- Keeps walls and hands off two neighbouring propellers of a small quadcopter; comes off by hand. The same piece should serve left and right.
- Datum: the deck's top, z 0, midway between the two rotors; the craft's outer side is +x.
- Rotors at (0, ±32): blades 53 across, hubs 11.5 across with tops at z 3.6. Air enters from above.
- Duct lips, ABS: radius 32.4, 1.2 thick; the wall below has a radius of 31.7. Their edge is free from 58 degrees toward the other duct, through +x, round to 123 degrees toward nose or tail. Between the ducts it runs in a hollow of radius 5.3 about (20, 0).
- Hole in the deck at (11.8, 0): 1.75 across, 2.4 deep.
- Knocks from any side, and falls of 1.5 m with a 106 g craft.
- 400,000 a year.

ABS suits the ABS lips: both grow alike with heat, so the clip keeps its fit. Moulding is the only sensible process for ribs like these at 400,000 a year.

The rim runs round the free outer edges at a radius of 33.5 mm, 7 mm outside the blade tips. Six hooks, 5 mm long, reach 0.65 mm under the lips with 0.2 mm of play. A window above each hook lets the mould form it from above. A 1.6 mm peg under the bar between the ducts stops the guard from sliding off its hooks.

Ribs 1.2 mm wide and 1.6 mm deep arch to 8 mm above the deck, so their undersides clear the hubs by 2.8 mm. Over each rotor five round hoops, 5.9 mm from one to the next, tie them together and leave gaps of 4.7 mm; the outermost passes the lip at about 4 mm. A single hoop 30 mm across, open toward the craft's middle, would leave more of the inlet free, but also room for a circle 26 mm across between ribs and lip, and a child's finger is only about 8 mm thick. Toward the craft's middle, where the guard has no rim, two ribs over each rotor end 0.25 mm above the lip and land on it when a hand presses. Hoops and ribs cover about a quarter of the inlet, and each guard weighs about 2 g more than with the single hoop, so the lift must be measured before the guard is made. The piece is symmetrical front to rear, so half a turn fits it to the other side.

The part in CadQuery (millimetres):

```python
"""Guard."""

import math
import cadquery as cq

DRAFT, LEAD_IN = 1, 0.5
ROTOR_X, ROTOR_Y = 46.5, 32
LIP_R = 32.4
LIP_T = 1.2
WEB_ANGLE = 123  # where the front and rear webs leave the rings
WAIST_X = 66.5  # centre of the hollow between two rings
RIM_R, RIM_IN, RIM_T, RIM_SPLIT, RIM_DROP, RIM_PLAY = 33.5, 31.8, 1, 0.25, 2.4, 0.1
RIB_W, RIB_T, BAR_W = 1.2, 1.6, 3.8
DOME = [(0, 8), (15, 7.7), (23, 6.9), (28, 5.3), (31.3, 2.7), (32.9, 0.5)]  # radius, height above the deck
NODE_A, NODE_B, WAIST_FOOT = (-3.9, 2.8), (3.9, -0.3), (-2.8, ROTOR_Y)  # from the front left rotor
FOOT_ANGLES = (-121.5, -58, -15, 27)
REST_ANGLES, REST_R = (142, 190), 31.5  # ribs that land on the lip toward the craft's middle, where there is no rim
HOOPS = (28, 22.1, 16.2, 10.3, 4.4)  # radii from the outside in; the gaps of 4.7 keep fingers out
HOOK_ANGLES, HOOK_L = (-112, -31, 42), 5
HOOK_BARB, HOOK_PLAY = 0.75, 0.2
PEG_X, PEG_D, PEG_L = 58.3, 1.6, 2.2  # a peg under the bar keeps the guard from sliding off its hooks


def polar(r, angle, about=(0, 0)):
    return (about[0] + r * math.cos(math.radians(angle)), about[1] + r * math.sin(math.radians(angle)))


def tan(angle):
    return math.tan(math.radians(angle))


def turned(*profile):
    """A solid of revolution about z from (r, z) corners."""
    return cq.Workplane("XZ").polyline(profile).close().revolve(360, (0, 0, 0), (0, 1, 0))


def pad(x0, x1, y0, y1, root, tip):
    """A block along z, x0 to x1 and y0 to y1."""
    return cq.Workplane(origin=(x0, y0, root)).box(x1 - x0, y1 - y0, tip - root, centered=False)


def peg(d, root, tip):
    """A locating pin with a lead-in at its tip."""
    r, shoulder = d / 2, tip - math.copysign(LEAD_IN, tip - root)
    return turned((0, root), (r, root), (r, shoulder), (r - LEAD_IN / 2, tip), (0, tip))


def rim(r, root, tip):
    """Two rings of radius r with their webs, drawn from one height to another, narrowing toward the second."""
    centre, hollow_x = (0, -ROTOR_Y), WAIST_X - ROTOR_X
    waist = math.degrees(math.atan2(ROTOR_Y, hollow_x))
    leave, side, hollow = polar(r, -WEB_ANGLE, centre), polar(r, -30, centre), polar(r, waist, centre)
    middle = (-ROTOR_X, leave[1] + (leave[0] + ROTOR_X) * tan(WEB_ANGLE - 90))
    flip = lambda p: (p[0], -p[1])
    return (
        cq.Workplane(cq.Plane((0, 0, root), (1, 0, 0), (0, 0, tip - root)))
        .moveTo(*middle)
        .lineTo(*leave)
        .threePointArc(side, hollow)
        .threePointArc((hollow_x - math.dist(hollow, (hollow_x, 0)), 0), flip(hollow))
        .threePointArc(flip(side), flip(leave))
        .lineTo(*flip(middle))
        .close()
        .extrude(abs(tip - root), taper=DRAFT)
    )


def dome(less, floor):
    """All that lies under the cage's top, lowered by less, down to floor; heights count from the deck."""
    ahead = [(1, 0), *((b[0] - a[0], b[1] - a[1]) for a, b in zip(DOME, DOME[2:]))]
    points = [
        (r + less * dz / math.hypot(dr, dz), z - less * dr / math.hypot(dr, dz))
        for (r, z), (dr, dz) in zip(DOME[:-1], ahead)
    ]
    foot = (DOME[-1][0] - less, DOME[-1][1])
    body = (
        cq.Workplane("XZ")
        .spline([*points, foot], tangents=[(1, 0), (0.5, -1)])
        .lineTo(foot[0], floor)
        .lineTo(0, floor)
        .close()
        .revolve(360, (0, 0, 0), (0, 1, 0))
        .rotate((0, 0, 0), (0, 0, 1), 180)
    )
    return cq.Workplane(obj=cq.Solid.makeSolid(body.val().Shells()[0]))  # skin facing outward


def cage():
    """The arched ribs over the front left rotor, about its axis."""
    front, *outer = [polar(RIM_R, a) for a in FOOT_ANGLES]
    ribs = [(NODE_A, (WAIST_FOOT[0], ROTOR_Y + 1)), (NODE_A, front), (NODE_A, NODE_B), *((NODE_B, foot) for foot in outer)]
    ribs += [(NODE_A, polar(REST_R, a)) for a in REST_ANGLES]
    plan = cq.Sketch()
    for r in HOOPS:  # each one clears the room for the next
        plan = plan.circle(r + RIB_W / 2).circle(r - RIB_W / 2, mode="s")
    for a, b in ribs:
        angle = math.degrees(math.atan2(b[1] - a[1], b[0] - a[0]))
        plan = plan.push([((a[0] + b[0]) / 2, (a[1] + b[1]) / 2)]).slot(math.dist(a, b), RIB_W, angle).reset()
    room = dome(RIB_T, -1).intersect(pad(-RIM_R, RIM_R, -RIM_R, ROTOR_Y - BAR_W / 2, -2, 10))
    return (
        cq.Workplane()
        .placeSketch(plan.clean())
        .extrude(2 * DOME[0][1])
        .intersect(dome(0, RIM_SPLIT))
        .cut(room)  # solid where it stands on the bar
    )


def hook_places():
    return [cq.Location((0, s * ROTOR_Y, 0), (0, 0, 1), -s * a) for s in (1, -1) for a in HOOK_ANGLES]


def make_guard():
    """Two cages on a rim that clips over the outer sides of two duct lips. The origin lies on the deck between the two rotors."""
    skirt, end = LIP_R + RIM_PLAY, polar(2 * RIM_R, -WEB_ANGLE - 0.5, (0, -ROTOR_Y))
    keep = [(WAIST_FOOT[0] - RIB_W, -ROTOR_Y / 2), (0, -ROTOR_Y), end, (2 * RIM_R, end[1])]
    guard = (
        rim(RIM_R, RIM_SPLIT, RIM_T)
        .union(rim(RIM_R, RIM_SPLIT, -RIM_DROP))
        .faces(">Z")
        .edges()
        .fillet(0.5)
        .cut(rim(skirt, -RIM_DROP, 0))
    )
    openings = (
        cq.Workplane()
        .pushPoints([(0, -ROTOR_Y), (0, ROTOR_Y)])
        .circle(RIM_IN)
        .extrude(RIM_T)
        .cut(pad(-RIM_R, RIM_R, -BAR_W / 2, BAR_W / 2, -1, RIM_T + 1))  # the bar between the two ducts
    )
    guard = guard.cut(openings).intersect(
        cq.Workplane()
        .polyline([*keep, *[(x, -y) for x, y in keep[::-1]]])
        .close()
        .extrude(2 * RIM_DROP, both=True)
    )

    barb, catch = skirt - HOOK_BARB, -LIP_T - HOOK_PLAY
    window = turned((RIM_IN - 1, 0), (skirt, 0), (skirt, 2), (RIM_IN - 1, 2)).intersect(
        pad(0, RIM_R, -HOOK_L / 2 - 0.5, HOOK_L / 2 + 0.5, -1, 3)
    )
    hook = turned(
        (skirt, -RIM_DROP), (skirt + 0.3, -RIM_DROP), (skirt + 0.3, catch), (barb, catch), (barb, catch - 0.25)
    ).intersect(pad(0, RIM_R, -HOOK_L / 2, HOOK_L / 2, -5, 0))
    for place in hook_places():
        guard = guard.cut(window.val().moved(place)).union(hook.val().moved(place))

    front = cage().translate((0, -ROTOR_Y, 0)).intersect(pad(-RIM_R, 2 * RIM_R, -3 * RIM_R, 0, 0, 10))
    guard = guard.union(front).union(front.mirror("XZ"))
    return guard.union(peg(PEG_D, 0, -PEG_L).translate((PEG_X - ROTOR_X, 0, 0)))


result = make_guard()
```
